Needed: the upright piece that joins a front caster's mounting pad to the cross beam of a cart's frame.

- Datum: the caster's swivel axis, and the ground.
- The pad's top is 108 mm up. It is 80 mm long, centred on the axis, and needs room for a weld at both ends.
- The beam is a 40 x 30 mm box tube with 4.5 mm corners. Its underside is 125 mm up and its centreline 25 mm behind the axis.
- The piece's middle plane lies 10 mm outboard of the axis, in line with other frame plates.
- Load: up to 1.8 kN upward. The wheel touches 25 mm behind the axis going forward, and 25 mm ahead of it in reverse. As the cart turns, it can touch up to 25 mm to either side.
- 120 a year, welded in place and coated.

Only 17 mm separates pad and beam, and in reverse the wheel's push tries to roll the beam over. So the leg does not just stand under the beam. It is notched for it, and a horn 12 mm wide at its tip climbs the front wall to 150.5 mm, where the tube's corner begins. The weld then runs along two faces and resists the roll.

Laser-cut 10 mm S235 plate gives the notch in the same cut as the outline. The 10 mm offset from the swivel axis bends the plate sideways, and most when the wheel has swung inboard in a turn: 1.8 kN x (10 + 25) mm = 63 Nm. Over the 35 mm length under the beam that is 108 MPa, well under the 235 MPa at which S235 yields.

The foot is 68 mm long, which leaves 6 mm of pad at each end for the fillet weld. The notch's inner corner is rounded to 3 mm, less than the tube's corner, so the tube seats fully.

The model, in build123d:

```python
"""Caster leg. Stands on a front caster's pad, and takes the beam in its notch.

The cart's front is at -x, the swivel axis at x = -315, the ground at z = 0, and the plate's middle plane at y = 0.
"""

from build123d import *

ROCKER_T = 10
CASTER_X = {-1: -315, 1: 310}
CASTER_H = 100
CASTER_PLATE = (80, 100, 4)
PAD_T = 8
BEAM_W = 40
BEAM_H = 30
BEAM_R = 4.5
CASTER_BEAM_X, CASTER_BEAM_Z = -290, 125


def outline(points):
    """A polygon; a third number rounds that corner."""
    with BuildSketch() as sketch:
        Polygon(*[p[:2] for p in points], align=None)
        for p in (p for p in points if len(p) > 2):
            fillet(sketch.vertices().sort_by_distance((p[0], p[1], 0))[0], p[2])
    return sketch.sketch


PAD_TOP, PAD_REACH = CASTER_H + PAD_T, CASTER_PLATE[0] / 2 - 6  # a plate on a caster's pad leaves a land for the weld

x, front, top = CASTER_X[-1], CASTER_BEAM_X - BEAM_W / 2, CASTER_BEAM_Z + BEAM_H - BEAM_R
with BuildPart() as part:
    with BuildSketch(Plane.XZ):
        add(outline([(x - PAD_REACH, PAD_TOP), (x + PAD_REACH, PAD_TOP), (front + BEAM_W - BEAM_R, CASTER_BEAM_Z), (front, CASTER_BEAM_Z, 3), (front, top),
                     (front - 12, top, 5), (x - PAD_REACH, CASTER_BEAM_Z, 10)]))
    extrude(amount=ROCKER_T / 2, both=True)

result = part.part
```
